On top of a servo motor's encoder cover, a box must lead out a 6 mm signal lead, seal it against water jets, and keep pull and twist from its five thin cores. Its seat is flat for 12.8 mm to either side and ends 9.85 mm behind the box's centre; a 12 mm window lies at the centre, M2.5 threads at 5 mm forward and 8 mm to the right, and at 5 mm back and 8 mm to the left, and a 1 mm gasket between is to be squeezed by a fifth. The threads lead into the cover, so their screws have O-rings under the heads. Another cable box, 25 mm wide, begins 28.7 mm ahead of the centre, and height is limited to 15 mm. The lead carries a ferrule with a flange 7.8 mm square and 0.8 mm thick on a tube 6.8 mm wide, and a grommet 1 mm thick when squeezed, with a lip of 1.2 mm behind the wall; make 100,000 a year, for a seat at up to 100 °C.

The lead can't run straight forward, since another box stands in its way, and the seat ends close behind. I cut the front left corner off by 6.4 mm and let the lead leave there at 45 degrees. The two screws lie on the other diagonal, so the lead has a clear path from corner to window.

The box is injection-moulded in PA6-GF30 V0, 19.5 by 25 mm and 11.5 mm high, with a 1.6 mm roof. It ends 9.75 mm behind its centre, still on the seat.

The cut wall is 3.6 mm thick and has an arch of 4 mm radius, open below, for lead and grommet. Behind it the ferrule's flange drops into a pocket 1 mm long and 8 mm wide, with 0.1 mm of play on each side, which blocks pull, push and twist. The rear left screw's boss widens from 7 mm up; left whole, it would fill a corner of this pocket and overlap the centred flange by 0.1 mm. So the pocket is cut through that boss too, which still leaves 0.8 mm of wall to the screw head's nook.

Feet of 0.8 mm set the gasket's squeeze. Screw seats lie 8.6 mm up, in nooks open to their corners, and keep 2.1 mm heads below the box's top.

The model, in CadQuery:

```python
"""Encoder box: x points forward and y to the left; z = 0 is its rim, 0.8 mm above the cover's seat."""

import math
import cadquery as cq

M25_CLEAR = 2.9
LEAD_IN, BREAK = 0.5, 0.3  # overlap of cuts and cross wall at the box's walls; gap from the cut wall to the grommet's lip
GATE_W, GATE_H = 2, 1.1  # land for a moulding's gate
BOX_W, BOX_H, BOX_CORNER, BOX_EDGE, BOX_SCREW_Y, BOX_SINK_R, CABLE_H = 25, 11.5, 2.4, 0.7, 8, 2.9, 5
BOX_WALL, BOX_ROOF, BOX_INNER_DRAFT, BOX_BOSS_R, BOX_SKIN = 2.4, 1.6, 1.5, 2.7, 1.1
ENC_BOX_L = 19.5
ENC_BOX_DRAFT = 4
ENC_SCREW_X = 5
ENC_SEAT_H = 8.6
ENC_BOX_CUT = 6.4
ENC_CABLE_D = 6
ENC_CUT_WALL = 3.6
GASKET_SET = 0.8
BOX_FOOT_D = 4.8
FERRULE_WALL = 0.4
FERRULE_RIM = 0.9
FERRULE_T = 0.8
STOP_T, STOP_FOOT, STOP_PLAY, STOP_DRAFT = 1, 0.6, 0.1, 0.5  # pocket for the ferrule's square flange
GROMMET_WALL = 1
GROMMET_T = 1.2
FERRULE_X = -BREAK - GROMMET_T - STOP_T - 2 * STOP_PLAY


def tan(angle):
    return math.tan(math.radians(angle))


def flared(length, width, height, draft, radius=0):
    """A block from z = 0 to height that widens on the way; radius rounds its upright edges."""
    spread = abs(height) * tan(draft)
    start = cq.Sketch().rect(length, width)
    end = cq.Sketch().rect(length + 2 * spread, width + 2 * spread)
    if radius:
        start = start.vertices().fillet(radius).reset()
        end = end.vertices().fillet(radius + spread).reset()
    return cq.Workplane().placeSketch(start, end.moved(cq.Location((0, 0, height)))).loft()


def gate_land(x):
    """A small flat at the foot of a moulding's wall, where its gate is cut off."""
    return cq.Workplane(origin=(x, 0, 0)).box(1, GATE_W, GATE_H, centered=(False, True, False))


ENC_SCREWS = [(ENC_SCREW_X, -BOX_SCREW_Y), (-ENC_SCREW_X, BOX_SCREW_Y)]


def encoder_box_outline(inset=0):
    x, y, r = ENC_BOX_L / 2 - inset, BOX_W / 2 - inset, 0.8 if inset else BOX_CORNER
    cut = ENC_BOX_CUT + (ENC_CUT_WALL * math.sqrt(2) - 2 * inset if inset else 0)
    points = [(x, -y), (x, y - cut), (x - cut, y), (-x, y), (-x, -y), (x, -y)]
    return cq.Workplane().placeSketch(cq.Sketch().polygon(points).vertices().fillet(r).reset())


def at_exit(part):
    """Move a part to the cable's way out, through the cut corner."""
    return (
        part.translate((-ENC_CUT_WALL, 0, 0))
        .rotate((0, 0, 0), (0, 0, 1), 45)
        .translate(((ENC_BOX_L - ENC_BOX_CUT) / 2, (BOX_W - ENC_BOX_CUT) / 2, 0))
    )


def arch(radius, x, length):
    """An arch round the cable, along it from x."""
    spread = radius + CABLE_H * tan(3)
    return (
        cq.Workplane("YZ", origin=(x, 0, 0))
        .moveTo(radius, CABLE_H)
        .threePointArc((0, CABLE_H + radius), (-radius, CABLE_H))
        .lineTo(-spread, 0)
        .lineTo(spread, 0)
        .close()
        .extrude(length)
    )


def box_nooks(screws, radius, z, draft):
    """A nook round each screw, open to the corner."""
    reach = 2 * BOX_SINK_R
    side = 2 * (radius + reach)
    nooks = cq.Workplane()
    for x, y in screws:
        nook = flared(side, side, BOX_H, draft, radius)
        nooks = nooks.add(nook.translate((x + math.copysign(reach, x), y + math.copysign(reach, y), z)))
    return nooks


def box_outside(draft):
    return encoder_box_outline().extrude(BOX_H, taper=draft).faces(">Z").edges().fillet(BOX_EDGE)


def box_room(screws, seat):
    """The inside of a box, less its screw bosses."""
    return (
        encoder_box_outline(BOX_WALL)
        .extrude(BOX_H - BOX_ROOF, taper=BOX_INNER_DRAFT)
        .cut(box_nooks(screws, BOX_BOSS_R, 0, 1))
        .cut(box_nooks(screws, BOX_SINK_R + BOX_SKIN, seat - BOX_ROOF, 1))
    )


def cable_stop(cable):
    """A forked cross wall, and the pocket to be cut behind it: the ferrule's square flange can't be pulled, pushed or turned."""
    side, slot, height = cable + 2 * (FERRULE_RIM + STOP_PLAY), FERRULE_T + 2 * STOP_PLAY, BOX_H - BOX_ROOF - STOP_FOOT
    middle = FERRULE_X - FERRULE_T / 2
    pocket = flared(slot, side, -height, STOP_DRAFT).translate((middle, 0, STOP_FOOT + height))
    stop_h = height + BOX_ROOF / 2
    wall = flared(STOP_T, BOX_W, stop_h, STOP_DRAFT).translate((middle + (slot + STOP_T) / 2, 0, STOP_FOOT))
    stop = (
        flared(slot + 2 * STOP_T, side + 3 * STOP_T, stop_h, STOP_DRAFT)
        .translate((middle, 0, STOP_FOOT))
        .union(wall)
    )
    for radius, way in ((cable / 2, 1), (cable / 2 + FERRULE_WALL, -1)):
        stop = stop.cut(arch(radius + STOP_PLAY, middle, 2 * STOP_T * way))
    stop = at_exit(stop).intersect(encoder_box_outline(BOX_WALL - LEAD_IN).extrude(BOX_H))
    return stop, at_exit(pocket)


draft = ENC_BOX_DRAFT
screws = ENC_SCREWS
seat = ENC_SEAT_H
cable = ENC_CABLE_D

stop, pocket = cable_stop(cable)
feet = cq.Workplane(origin=(0, 0, -GASKET_SET)).pushPoints(screws).circle(BOX_FOOT_D / 2).extrude(GASKET_SET)
screw_hole = cq.Solid.makeCone(M25_CLEAR / 2 + 0.08, M25_CLEAR / 2, seat + GASKET_SET)
screw_holes = (
    cq.Workplane(origin=(0, 0, -GASKET_SET))
    .pushPoints(screws)
    .eachpoint(lambda loc: screw_hole.moved(loc))
)

box = (
    box_outside(draft)
    .union(gate_land(-ENC_BOX_L / 2))
    .cut(box_room(screws, seat))
    .union(stop)
    .cut(pocket)  # from the whole box, since the rear left screw's boss reaches into it too
    .cut(box_nooks(screws, BOX_SINK_R, seat, 2))
    .cut(at_exit(arch(cable / 2 + GROMMET_WALL, BOX_W / 4, -(BOX_W / 4 + LEAD_IN))))
    .union(feet)
    .cut(screw_holes)
)

result = box
```
